Two upright 6 mm rib plates under a tractor's rear deck stand with their facing sides 664 mm apart and would sway fore and aft at the top. A straight tie is needed on each side, 200 mm from the middle plane and 1,592 mm above the ground, where both plates have 9 mm holes. It carries up to 500 N either way when someone pushes on the deck, and cables are strapped along it; ten are made a year.

The gap between the plates sets the length, so the stay is a 16 mm round bar of S355 sawn to 664 mm. Each end is tapped M8, 16 mm deep, and a screw through the rib pulls the plate against the bar's end face. The bar thus spaces the ribs as well as tying them, and it comes out again with two screws.

Sixteen millimetres leaves a 4 mm wall round the thread. In compression a bar pinned at both ends would buckle at π² × 210,000 × 3,217 / 664² = 15 kN, thirty times the push. A thinner bar would carry the load, but would leave little steel round an M8 thread.

The round section has no edges to chafe the cables strapped to it.

CAD program (build123d, mm):

```python
"""Rear stay, drawn along z, which points forward on the tractor; z = 0 lies on the front face of the rearward rib."""

from build123d import *

UP = (0, 0, 1)
DOWN = (0, 0, -1)
CUT = Mode.SUBTRACT
WHEELBASE = 2400
PITCH = {3: 0.5, 6: 1, 8: 1.25, 10: 1.5, 12: 1.75, 16: 2, 20: 2.5}
RIB_T = 6
RIB_Y = {"tail": -60, "rear": 610, "skirt": 1100, "front": WHEELBASE - 610, "hood": 2778, "nose": 2985}
RIB_STAYS = {"Rear stay": ("tail", "rear", 200, 1592), "Middle stay": ("rear", "front", 160, 1605), "Front stay": ("front", "hood", 200, 1600)}
RIB_STAY_D = 16


def rods(diameter, length, points, along=UP, mode=Mode.ADD):
    add([Solid.make_cylinder(diameter / 2, length, Plane(Vector(p), z_dir=along)) for p in points], mode=mode)


def tapped(size, depth, points, along=DOWN, pitch=None):
    """Blind tapped holes, drilled three pitches deeper."""
    pitch = pitch or PITCH[size]
    rods(size - pitch, depth + 3 * pitch, points, along, CUT)
    rods(size, depth, points, along, CUT)


name = "Rear stay"

length = RIB_Y[RIB_STAYS[name][1]] - RIB_Y[RIB_STAYS[name][0]] - RIB_T
with BuildPart() as stay:
    rods(RIB_STAY_D, length, [(0, 0)])
    tapped(8, 16, [(0, 0, 0)], UP)
    tapped(8, 16, [(0, 0, length)])

result = stay.part
```
